- A soft skin for one cast aluminium handle of pruning shears, from shoulder to tail. It is also the base for a foam sleeve.
- Datum: pivot axis and the handle's mid-plane, jaws open.
- Handle: powder coated, with a round shank 13.4 mm across and cored slots about 5 mm wide, open at front and rear.
- Sleeve: 16 mm bore, 74.5 mm long, from (32.1, -38.3), splayed 25.5 degrees; stretched on and glued.
- A lock lever swings across the rear of the neck, 10.5 mm from the mid-plane, and must not rub.
- Two features of the casting stay bare: a 7.4 mm spring shoulder at (23.7, -30) and a 5 mm stop lug on the rear at (25.3, -21.3).
- The hand squeezes with up to 300 N, often wet.
- 200,000 a year.

Soft PVC is moulded straight over the finished casting. It flows into the cored slots and locks there, so the skin can't turn or creep under the hand, and there is no separate fitting step.

The wall is 1.6 mm. Along the sleeve the cover is round and 16.6 mm across, 0.6 mm over the sleeve's bore, so the foam grips it while the glue sets. On the neck it rises to 10.1 mm from the mid-plane, which leaves 0.4 mm under the lock lever. The mould shuts off round the spring shoulder and the lug.

Two 5 mm holes, front and rear, lie 59 mm down the sleeve. Mould pins stand there to keep the shank central, and the sleeve hides them. A band at the shoulder sits 0.4 mm lower than the neck.

The model, in CadQuery:

```python
"""Blade cover."""

import cadquery as cq
from math import asin, atan2, cos, degrees, hypot, radians, sin, tan

STROKE = 47
PLATE, CHEEK = 2.8, 6  # blade and hook plate, ground from 3 mm strip; the casting behind each
PAD = 1.7  # bosses under the lock and the rear plate
FACE = PLATE + CHEEK
REAR = FACE + PAD
BLADE_SIDE, HOOK_SIDE = 1, -1
DRAFT, CORE_DRAFT, EDGE_BREAK = 1.5, 3, 0.8
SHOULDER = [(15.8, -24.4, 1.3), (32.8, -9.7, 1.5)]
HEADS = {
    BLADE_SIDE: [(14.2, 4, 5), (9.3, 14.5, 13), (-7.3, 14.2, 11), (-27, 41.8, 3.1), (-11.5, -14.4, 15), (3.2, -14.3, 8), (9.1, -11.8, 2.8), (11.3, -24.8, 1.5), *SHOULDER],
    HOOK_SIDE: [(14, 3.3, 4), (8.5, 9.8, 8), (-10.1, 17.9, 37), (-21.8, 45.4, 36), (-15.6, 66, 1.4), (-30.4, 49.8, 37), (-29, 18.8, 40),
                (-13.8, 1.9, 5), (-13.8, -14, 13), (7.7, -14, 10), (13.4, -24.4, 1.3), *SHOULDER],
}
ROOMS = {  # the wall behind each cheek; the hook handle's backs the open blade's spine on a short land, and clears its heel
    BLADE_SIDE: [(32, 18, 2), (15.3, 0.4, 3), (14.5, -8.8, 12), (2, -21, 2)],
    HOOK_SIDE: [(23.6, 16.3, 2), (16.4, -2.2, 5), (14.9, -10, 13), (-1, -20.5, 2)],
}
NEST, RIM_H = [(11, -5.5, 11), (-0.2, -21, 2)], 2.3  # a rim beside each plate's heel ties the cheek to its shoulder
POCKETS = {  # they core the shoulders from the rear
    BLADE_SIDE: [(17.4, -2.2, 1.9), (29, -10.1, 1.9), (20.8, -17.6, 1.9), (19.3, -12.3, 3), (15.6, -11, 1.9)],
    HOOK_SIDE: [(19.8, -2.6, 1.5), (21.4, -11, 4), (24, -14.6, 1.5), (17.6, -19.6, 2.5), (13.2, -14, 1.9), (16.8, -10.2, 5)],
}
POCKET_FLOOR, WEB = 3.5, 3
NECK_SLOTS = [((25, -20.5), (32.5, -15.2), 5), ((33, -23.3), (32.8, -35), 4.5)]  # end, end, width: the shank is an H section
SHANK_SLOTS, SHANK_SLOT_W = [(7.5, 27.5), (35.5, 55.5)], 5  # along the sleeve
TAIL_SLOTS = {BLADE_SIDE: ((59.3, -95.2), (62.6, -99), 5), HOOK_SIDE: ((57.5, -94.6), (66.5, -121), 3.5)}
STOP_R, STOP_ANGLE, STOP_W, STOP_H = 21.5, 244.5, 5, 6  # the pads that end the stroke, and where they meet; low and undrafted, they bear flat
LEDGE, LEDGE_H = [(10.7, -1.3, 1), (14.9, 3.3, 1), (18, 0, 1), (15.5, -7, 1), (10.7, -4, 1)], 3  # under the blade handle's rim: it meets the hook's back when open
GATE_SLANT, GATE_AT = 30, 24.9  # a flat on the shank's corner for the gate
GATE_ALONG, GATE_W, GATE_T, GATE_STUB = 32.8, 5, 1.8, 0.1  # the gate on that flat, and what trimming leaves of it
PIVOT_BOSS_R, SCREW_BOSS_R, LOCK_BOSS_R = 11, 3.5, 4.3
LUG_R, LUG_ALONG, LUG_ROOT = 2.5, 8.2, 7  # a lug stands through the blade handle's cover and stops the released lock by its nose
LUG_SLOT = ((29.7, -17.2), *NECK_SLOTS[0][1:])  # the rear slot ends short of it
PEG_D, PEG_L = 4.6, 4.5  # the spring stands on a cast shoulder round each peg
WALL, BAND_STEP = 1.6, 0.4
BAND = [(32.7, -8.4, 13.9, -25.5, 9.7, 1.6), (35.1, -10.3, 20.3, -26.1, 9.7, 1.9)]
NECK = [(37.5, -12.2, 23.8, -27.8, 10.1, 2.5), (40.6, -17, 24.6, -31, 10.1, 2.9), (39.3, -24, 25.3, -35, 10, 3.2), (38.7, -30, 25.6, -39, 9.5, 4.2)]
ROOT = (31, -7.8, 14.6, -23.2, 9.5, 2.4)  # where the shank starts in the shoulder
TAILS = {
    BLADE_SIDE: [(68, -97, 57.5, -102, 7.1, 5), (72.8, -103.5, 64.8, -107.8, 6.8, 3.9), (78.5, -108, 72, -113.5, 6.3, 3.8),
                 (83, -111.2, 78, -117.7, 5.4, 3.6), (85.1, -113.7, 81.8, -119.2, 4, 2.8), (85.4, -116.5, 84.4, -118.3, 1.4, 0.9)],
    HOOK_SIDE: [(66, -97.5, 52.7, -103, 7.2, 6.4), (69, -106, 56.3, -110.3, 6.8, 5.8), (70.6, -114.5, 58.6, -117.8, 6.3, 5.2),
                (71.7, -122, 61.1, -123.7, 5.4, 4.4), (72, -126.7, 63.2, -127.1, 4, 3.2), (70.3, -129.2, 66.3, -129.1, 1.4, 1.1)],
}
STAY_AT, STAY_D, STAY_Z = 59, 5, 5.5  # under the sleeve, two pins of the mould steady the shank
SLEEVE_TOP, SPLAY = (32.1, -38.3), {BLADE_SIDE: 25.5, HOOK_SIDE: 24.5}
SLEEVE_L = 74.5
SHANK_D, SHANK_END_R = 16.6, 3  # the cover is round, and fills the sleeve to its end
NECK_END, TAIL_START = 3, 59  # along the sleeve
SEAT, SEAT_TILT, SEAT_D = (23.7, -30), 20, 7.4
COLLAR_SEAT = 13.7
COLLAR_T = 1.5
PROUD = 0.2
SHEET = 2
SCREW_R, SCREW_ANGLE = 27, 200
LOCK_AT, LOCK_ANGLE = (15.9, -16.6), 192
HUB_R = 6
NOSE_L = 18.2
NOSE_R = 2


def polar(r, angle):
    return r * cos(radians(angle)), r * sin(radians(angle))


def upright(at, angle):
    """The plane through a point of the plan, with x along that angle and y up."""
    return cq.Plane((*at, 0), (*polar(1, angle), 0), (*polar(1, angle - 90), 0))


NOSE_TAPER = atan2(HUB_R, NOSE_L - NOSE_R) - asin(NOSE_R / hypot(HUB_R, NOSE_L - NOSE_R))
LUG_AT = cq.Plane((*LOCK_AT, 0), (*polar(1, LOCK_ANGLE), 0), (0, 0, 1)).toWorldCoords(
    (-LUG_ALONG, HUB_R - LUG_ALONG * tan(NOSE_TAPER) + LUG_R / cos(NOSE_TAPER))
)
SEAT_PLANE = cq.Plane((*SEAT, 0), (0, 0, 1), (*polar(1, 180 + SEAT_TILT), 0))


def outline(corners, plane="XY"):
    """A closed wire with rounded corners (x, y, radius)."""
    shape = cq.Workplane(plane)
    points = [cq.Vector(x, y) for x, y, _ in corners]
    for k, (_, _, r) in enumerate(corners):
        at = points[k]
        back = (points[k - 1] - at).normalized()
        ahead = (points[(k + 1) % len(points)] - at).normalized()
        half = back.getAngle(ahead) / 2
        start, end = at + back * (r / tan(half)), at + ahead * (r / tan(half))
        shape = shape.lineTo(start.x, start.y) if k else shape.moveTo(start.x, start.y)
        if r:
            middle = at + (back + ahead).normalized() * (r / sin(half) - r)
            shape = shape.threePointArc((middle.x, middle.y), (end.x, end.y))
    return shape.close()


def slot(a, b, width):
    a, b = cq.Vector(a), cq.Vector(b)
    middle, along = (a + b) * 0.5, b - a
    return cq.Workplane().pushPoints([(middle.x, middle.y)]).slot2D(along.Length + width, width, degrees(atan2(along.y, along.x)))


def slab(shape, half, angle=DRAFT):
    """A plan drafted both ways from z = 0, with rounded edges."""
    return shape.extrude(half, taper=angle).faces(">Z").edges().fillet(EDGE_BREAK).mirror("XY", union=True)


def spun(profile, plane):
    """A round piece along the plane's normal from its half section, corners (r, z, radius)."""
    piece = outline(profile, "XZ").revolve(360, (0, 0, 0), (0, 1, 0))
    return cq.Workplane(obj=piece.val().moved(cq.Location(plane)))


def grip_section(row, inset):
    """Flat on top, drafted at the sides, with round edges."""
    outer, inner = cq.Vector(*row[:2]), cq.Vector(*row[2:4])
    w, h, r = (outer - inner).Length / 2 - inset, row[4] - inset, max(row[5] - inset, EDGE_BREAK)
    top, across = w - h * tan(radians(CORE_DRAFT)), (outer - inner).normalized()
    plane = cq.Plane((outer + inner) * 0.5, across, across.cross(cq.Vector(0, 0, 1)))
    return outline([(w, 0, 0), (top, h, r), (-top, h, r), (-w, 0, 0), (-top, -h, r), (top, -h, r)], plane).val()


def eased(rows):
    """The rows with one more between each two, on a smooth curve through them."""
    padded = [[2 * a - b for a, b in zip(*rows[:2])], *rows, [2 * b - a for a, b in zip(*rows[-2:])]]
    between = [[(9 * (b + c) - a - d) / 16 for a, b, c, d in zip(*padded[k:k + 4])] for k in range(len(rows) - 1)]
    return [row for pair in zip(rows, between) for row in pair] + [rows[-1]]


def sleeve_axis(side, along):
    return cq.Vector(*SLEEVE_TOP) + cq.Vector(*polar(along, SPLAY[side] - 90))


def grip(side, neck, tail, inset):
    """The cover from its shoulder to its tail or, inset, the shank in it."""
    r, end = SHANK_D / 2 - 0.3, SLEEVE_L - inset
    across, ends = cq.Vector(*polar(r, SPLAY[side])), [sleeve_axis(side, along) for along in (NECK_END, TAIL_START)]
    first, last = [(*(c + across).toTuple()[:2], *(c - across).toTuple()[:2], r, r - 0.5) for c in ends]
    shank = spun(
        [(0, NECK_END, 0), (SHANK_D / 2 - inset, NECK_END, 0), (SHANK_D / 2 - inset, end, SHANK_END_R - inset), (0, end, 0)],
        upright(SLEEVE_TOP, SPLAY[side]),
    )
    return (
        cq.Workplane(obj=cq.Solid.makeLoft([grip_section(row, inset) for row in eased([*neck, first])]))
        .union(shank)
        .union(cq.Workplane(obj=cq.Solid.makeLoft([grip_section(row, inset) for row in eased([last, *tail])])))
    )


def room(side):
    """What is kept free behind a cheek, for the plates and the other handle."""
    behind, nest = [
        slab(outline([*wall, (-45, wall[-1][1], 2), (-45, 75, 2), (wall[0][0], 75, 2)]), REAR + top, CORE_DRAFT).translate((0, 0, -REAR))
        for wall, top in ((ROOMS[side], PLATE - RIM_H), (NEST, PLATE))
    ]
    return behind.union(nest)


def turned(shape, side):
    return shape if side == BLADE_SIDE else shape.rotate((0, 0, 0), (0, 1, 0), 180)


def casting(side):
    """A handle without its holes."""
    slots = [*NECK_SLOTS, *[(sleeve_axis(side, a), sleeve_axis(side, b), SHANK_SLOT_W) for a, b in SHANK_SLOTS], TAIL_SLOTS[side]]
    pad = outline([(STOP_R + x * STOP_W, y * STOP_W, 0.5) for x, y in ((-0.5, 0), (0.5, 0), (0.5, 1), (-0.5, 1))])
    lean = FACE * tan(radians(DRAFT))
    if side == BLADE_SIDE:
        stop, bosses, rear_slots = STOP_ANGLE + STROKE, [(LOCK_AT, LOCK_BOSS_R)], [LUG_SLOT, *slots[1:]]
    else:
        stop, bosses, rear_slots = 180 - STOP_ANGLE, [((0, 0), PIVOT_BOSS_R), (polar(SCREW_R, 180 - SCREW_ANGLE), SCREW_BOSS_R)], slots

    part = slab(outline(HEADS[side]), FACE).cut(room(side))
    part = part.union(pad.extrude(STOP_H / 2, both=True).rotate((0, 0, 0), (0, 0, 1), stop))
    if side == BLADE_SIDE:
        part = part.union(slab(outline(LEDGE), LEDGE_H).translate((0, 0, PLATE - RIM_H)))
    part = part.union(grip(side, [ROOT, *NECK], TAILS[side][:-1], WALL))
    part = part.cut(
        cq.Workplane(upright(polar(GATE_AT, GATE_SLANT), GATE_SLANT))
        .polyline([(0, 0), (-lean, -FACE), (FACE, -FACE), (FACE, FACE), (-lean, FACE)])
        .close()
        .extrude(2 * GATE_AT)
    )
    part = part.cut(slab(outline(POCKETS[side]), 2 * FACE - POCKET_FLOOR, CORE_DRAFT).translate((0, 0, -side * FACE)))
    for z, row in ((FACE, slots), (-FACE, rear_slots)):
        for s in row:
            part = part.cut(slab(slot(*s), FACE - WEB / 2, CORE_DRAFT).translate((0, 0, z)))
    for at, r in bosses:
        foot = cq.Vector(*at, -side * (REAR - PAD - 1))
        part = part.union(cq.Workplane(obj=cq.Solid.makeCone(r + 0.1, r - 0.2, PAD + 1, foot, cq.Vector(0, 0, -side))))
    if side == BLADE_SIDE:
        part = part.cut(cq.Workplane(origin=(0, 0, FACE)).circle(COLLAR_SEAT / 2).extrude(PROUD - COLLAR_T))
        foot, top = (LUG_R + (REAR - z) * tan(radians(CORE_DRAFT)) for z in (LUG_ROOT, REAR + SHEET))
        part = part.union(spun(
            [(0, LUG_ROOT, 0), (foot, LUG_ROOT, 0), (top, REAR + SHEET, EDGE_BREAK), (0, REAR + SHEET, 0)],
            cq.Plane(LUG_AT, (1, 0, 0), (0, 0, -1)),
        ))
    part = part.union(spun(
        [(0, -2 * WALL, 0), (SEAT_D / 2, -2 * WALL, 0), (SEAT_D / 2, 0, 0), (PEG_D / 2, 0, 0), (PEG_D / 2, PEG_L, PEG_D / 3), (0, PEG_L, 0)],
        SEAT_PLANE,
    ))
    return turned(part, side)


def cover_outside(side):
    band = cq.Solid.makeLoft([*(grip_section(row, 0) for row in BAND), grip_section(NECK[0], BAND_STEP)])
    part = cq.Workplane(obj=band).union(grip(side, NECK, TAILS[side], 0))
    stay = sleeve_axis(side, STAY_AT)
    for way in (1, -1):
        part = part.cut(cq.Workplane(origin=(stay.x, stay.y, way * STAY_Z)).circle(STAY_D / 2).extrude(way * SHANK_D))
    return turned(part, side)


def gate_stub(side):
    part = (
        cq.Workplane()
        .box(2 * GATE_STUB, GATE_W, GATE_T)
        .translate((GATE_AT, -GATE_ALONG, 0))
        .rotate((0, 0, 0), (0, 0, 1), GATE_SLANT)
    )
    return turned(part, side)


side = BLADE_SIDE

result = cover_outside(side).cut(casting(side)).cut(gate_stub(side))
```
